Each end of a 16 mm ball screw in a doner machine needs a support on the 6 mm base plate. Two a machine, 300 a year.

Datum: the base plate's top, under the screw's axis, at the face where the bearing housing sits.
- The axis is 85 mm up. The housing is 55 mm across and sits on the side toward the screw, with four M5 screws on a 42 mm circle at 45°. It is open at the seat, where the support holds in the bearing's outer ring, 28 mm across; the inner ring, 17 mm across, must turn free.
- A lock nut's neck, 16 mm across, passes through to the far side. Its hexagon begins 7 mm behind the seat, and so does a guard.
- A rubber buffer 20 mm across, with a 6 mm long M6 stud, stops the slide on the same side as the housing, 39 mm up.
- The base has M6 threads 38 mm either side of the axis, 16 mm in front of the seat.
- Room: 50 mm either side, 25 mm in front, 123 mm high. At the end of its travel the slide comes within 21 mm of the seat, from 33 mm up, and its cable arm passes over the support.

The screw pushes with 300 N, at most 900 N, both ways. Dry and enclosed, but warm.

The load is a push of up to 900 N, 85 mm above the base, with at most 7 mm of thickness behind the seat. I fold an angle from 6 mm 304 stainless, laser-cut. At 300 a year a milled block would only make chips.

The upright is 96 mm wide. At its root 900 × 85 N mm over 96 × 6²/6 = 576 mm³ gives 133 MPa. Across the foot's two screw holes 497 mm³ is left, which gives 154 MPa. Both are below the 205 MPa at which 304 yields.

The foot turns in under the screw and ends 24 mm in front of the seat. Its two 6.6 mm holes match the base. The inside bend radius is 9 mm, so the M6 heads sit on flat metal, 2 mm clear of the bend.

The upright has a 21 mm hole round the lock nut's neck, four M5 threads for the housing and an M6 thread for the buffer. The 6 mm thickness holds the buffer's whole stud. The top, 115 mm up, has corners of 8 mm radius.

The model, in build123d:

```python
"""Screw bracket."""

import math
from collections import namedtuple
from build123d import *

Y = Vector(0, 1, 0)
Z = Vector(0, 0, 1)
CLEAR = {3: 3.4, 4: 4.5, 5: 5.5, 6: 6.6, 8: 9, 10: 10.5}  # clearance holes, ISO 273
BRACKET = 5
PLATE = 6
Panel = namedtuple("Panel", "face normal t")


def sin(angle):
    return math.sin(math.radians(angle))


def cos(angle):
    return math.cos(math.radians(angle))


def tan(angle):
    return math.tan(math.radians(angle))


def circle_of(n, diameter, start=0):
    return [(diameter / 2 * cos(start + 360 * k / n), diameter / 2 * sin(start + 360 * k / n)) for k in range(n)]


def grid(us, vs):
    return [(u, v) for u in us for v in vs]


def xy(points, z=0):
    return [(p[0], p[1], z, *p[2:]) for p in points]


def xz(points, y=0):
    return [(p[0], y, p[1], *p[2:]) for p in points]


def spot(point):
    return Vector(*tuple(point)[:3])


def sketch(corners):
    """A flat face through corners (x, y, z); a fourth number rounds that corner."""
    points, ends = [spot(c) for c in corners], []
    for k, corner in enumerate(corners):
        here, radius = points[k], tuple(corner)[3] if len(tuple(corner)) > 3 else 0
        if not radius:
            ends.append((here, None, here))
            continue
        back, on = (points[k - 1] - here).normalized(), (points[(k + 1) % len(points)] - here).normalized()
        half = back.get_angle(on) / 2
        ends.append((here + back * (radius / tan(half)), here + (back + on).normalized() * (radius / sin(half) - radius), here + on * (radius / tan(half))))
    edges = []
    for (start, middle, end), (following, _, _) in zip(ends, ends[1:] + ends[:1]):
        if middle is not None:
            edges.append(Edge.make_three_point_arc(start, middle, end))
        if (following - end).length > 1e-6:
            edges.append(Edge.make_line(end, following))
    return Face(Wire(edges))


def tab(corners, t, way):
    """A flat panel, t thick toward way: a plate, or the first panel of a folded piece."""
    face = sketch(corners)
    normal = face.normal_at() * (1 if face.normal_at().dot(way) > 0 else -1)
    extrude(face, t, dir=normal)
    return Panel(face, normal, t)


def flange(panel, a, b, *corners, leg=None, inset=(0, 0), r=None):
    """An edge flange on a to b, sized to the sharp corner: its further corners from b round to a, or one leg vector.
    The bend is relieved at both ends, and stops short of them by inset where another flange meets it."""
    a, b, t, normal = spot(a), spot(b), panel.t, panel.normal
    r = r or (t if t < 3 else 1.25 * t)
    face = sketch([a, b, *(corners or (b + leg, a + leg))])
    along = (b - a).normalized()
    out = along.cross(normal)
    if panel.face.is_inside((a + b) / 2 + out * 0.3):
        out = -out
    rise = face.center() - a
    rise = (rise - along * rise.dot(along)).normalized()
    angle = math.degrees(math.atan2(rise.dot(normal), rise.dot(out)))
    setback = (r + t * (angle > 0)) * tan(abs(angle) / 2)
    start, end = a + along * inset[0], b - along * inset[1]

    def strip(p, q, way, near, far):
        return sketch([p + way * near, q + way * near, q + way * far, p + way * far])

    scrap = [strip(a - along * 2 * t * bool(inset[0]), b + along * 2 * t * bool(inset[1]), out, -setback, t)]
    for tip, way, short in ((a, -along, inset[0]), (b, along, inset[1])):
        if not short and panel.face.is_inside(tip + way * 0.4 - out * (setback + 0.1)):
            scrap.append(strip(tip, tip + way * 1.5 * t, out, -setback - t, t))
    extrude(scrap, t, dir=normal, mode=Mode.SUBTRACT)
    root = start - out * setback
    axis = Axis(root + normal * (t + r if angle > 0 else -r), out.cross(normal) * math.copysign(1, angle))
    revolve(strip(root, end - out * setback, normal, 0, t), axis, abs(angle))
    turned_normal = normal * cos(angle) - out * sin(angle)
    extrude((face & strip(a - along * 2000, b + along * 2000, rise, setback, 2000)).faces(), t, dir=turned_normal)
    return Panel(face, turned_normal, t)


def holes(d, way, points, depth=12):
    """Round holes along way, depth to both sides of each point."""
    add([Solid.make_cylinder(d / 2, 2 * depth, Plane(spot(p) - way * depth, z_dir=way)) for p in points], mode=Mode.SUBTRACT)


BED_Z = 60
BED_TOP = BED_Z + PLATE
APPROACH = 320
Guide = namedtuple("Guide", "rail_w rail_h block_w block_long high holes_x holes_y screw thread under_head")
GUIDE_20 = Guide(20, 17.5, 44, 77.5, 30, 32, 36, 5, 6, 9)
Pad = namedtuple("Pad", "wide thick seat shoulder")  # a bar that is welded down; both seats and shoulders of an axis are then milled in one set-up
APPROACH_PAD = Pad(25, 6, 4, 4)
APPROACH_RAIL_Z = BED_TOP + APPROACH_PAD.seat
SEAT_DEEP = 1
SADDLE_Z, SADDLE_Y = APPROACH_RAIL_Z + GUIDE_20.high - SEAT_DEEP, (-68, 130)
SCREW_X = -225
SCREW_Z = 151
BUFFER_LONG = 27
BUFFER_Z = SADDLE_Z + 6
SCREW_ENDS = (SADDLE_Y[0] - BUFFER_LONG, SADDLE_Y[1] + APPROACH + BUFFER_LONG)  # the inner faces of the two bearing brackets
BEARING_BOLTS = circle_of(4, 42, 45)
SCREW_BRACKET_BOLTS = grid((SCREW_X - 38, SCREW_X + 38), (SCREW_ENDS[0] + 16, SCREW_ENDS[1] - 16))


def angle_bracket(half, high, foot, t=BRACKET, r=None):
    """An upright at y = -t to 0 on a foot that runs toward +y."""
    upright = tab(xz([(-half, 0), (half, 0), (half, high, 8), (-half, high, 8)], -t), t, Y)
    flange(upright, (-half, -t, 0), (half, -t, 0), (half, foot, 0, 3), (-half, foot, 0, 3), r=r)


middle = SCREW_Z - BED_TOP
with BuildPart() as part:
    angle_bracket(48, middle + 30, 24, PLATE, 9)
    holes(21, Y, [(0, 0, middle)])
    holes(6, Y, [(0, 0, BUFFER_Z - BED_TOP)])
    holes(5, Y, xz([(u, middle + v) for u, v in BEARING_BOLTS]))
    holes(CLEAR[6], Z, xy([(x - SCREW_X, 16) for x, _ in SCREW_BRACKET_BOLTS[::2]]))

result = part.part
```
